We need a lid for the wiring chamber at the back of a servo motor, 2,000 a year. It lies in a round recess of 67.5 mm and should end flush with the motor's rear face, which is 2.7 mm above the recess floor. A gasket and four brass spacers, 1.2 mm high, lie under it.

With the motor's axis as centre, and angles counted anticlockwise as seen from behind the motor, four M3 screws sit on a 59 mm circle at 45°. Two rubber grommets sit 24.5 mm from the centre: the power one at 180° needs a 7.5 mm hole, the feedback one at 25° a 6 mm hole. Both are made for 1.5 mm sheet. A pull on the leads is passed to the lid through the grommets. The lid must be earthed through its seat, and splashed water reaches its outside.

The recess is 2.7 mm deep and the spacers take 1.2 mm, which leaves 1.5 mm for the lid. That is also the sheet the grommets grip. It is therefore a flat disc, laser cut from 5052 aluminium, a sheet grade that stands moisture well.

The disc is 67 mm across, 0.25 mm clear of the recess all round. The four screw holes are 3.4 mm for M3, and the grommet holes are cut to 7.5 and 6 mm. Edges are deburred by tumbling, so that they don't cut the rubber.

Only the outer face is painted. The inner face stays bare and earths the lid through the brass spacers.

The model, in FreeCAD:

```python
"""Rear cover. The bare inner face is at z = 0, and the painted outer face at z = 1.5."""

import FreeCAD as App
import Part
from FreeCAD import Vector
from math import cos, radians, sin

M3_HOLE = 3.4
COVER_D = 67
COVER_T = 1.5
COVER_CIRCLE = 59
LEAD_R = 24.5
POWER_ANGLE = 180
FEEDBACK_ANGLE = 25
POWER_GROMMET, FEEDBACK_GROMMET = (6.2, 7.5, 11, 7), (3.8, 6, 9, 3.8)  # bore, hole in the cover, flange, membrane


def polar(radius, angle):
    return Vector(radius * cos(radians(angle)), radius * sin(radians(angle)), 0)


def ring_of(diameter, count, first):
    """Points spaced evenly round a circle."""
    return [polar(diameter / 2, first + 360 * k / count) for k in range(count)]


COVER_SCREWS = ring_of(COVER_CIRCLE, 4, 45)
POWER_WAY = polar(LEAD_R, POWER_ANGLE)
FEEDBACK_WAY = polar(LEAD_R, FEEDBACK_ANGLE)

holes = [Part.makeCylinder(M3_HOLE / 2, COVER_T, screw) for screw in COVER_SCREWS]
for way, grommet in ((POWER_WAY, POWER_GROMMET), (FEEDBACK_WAY, FEEDBACK_GROMMET)):
    holes.append(Part.makeCylinder(grommet[1] / 2, COVER_T, way))

cover = Part.makeCylinder(COVER_D / 2, COVER_T).cut(holes)

result = cover
Part.show(result)
```
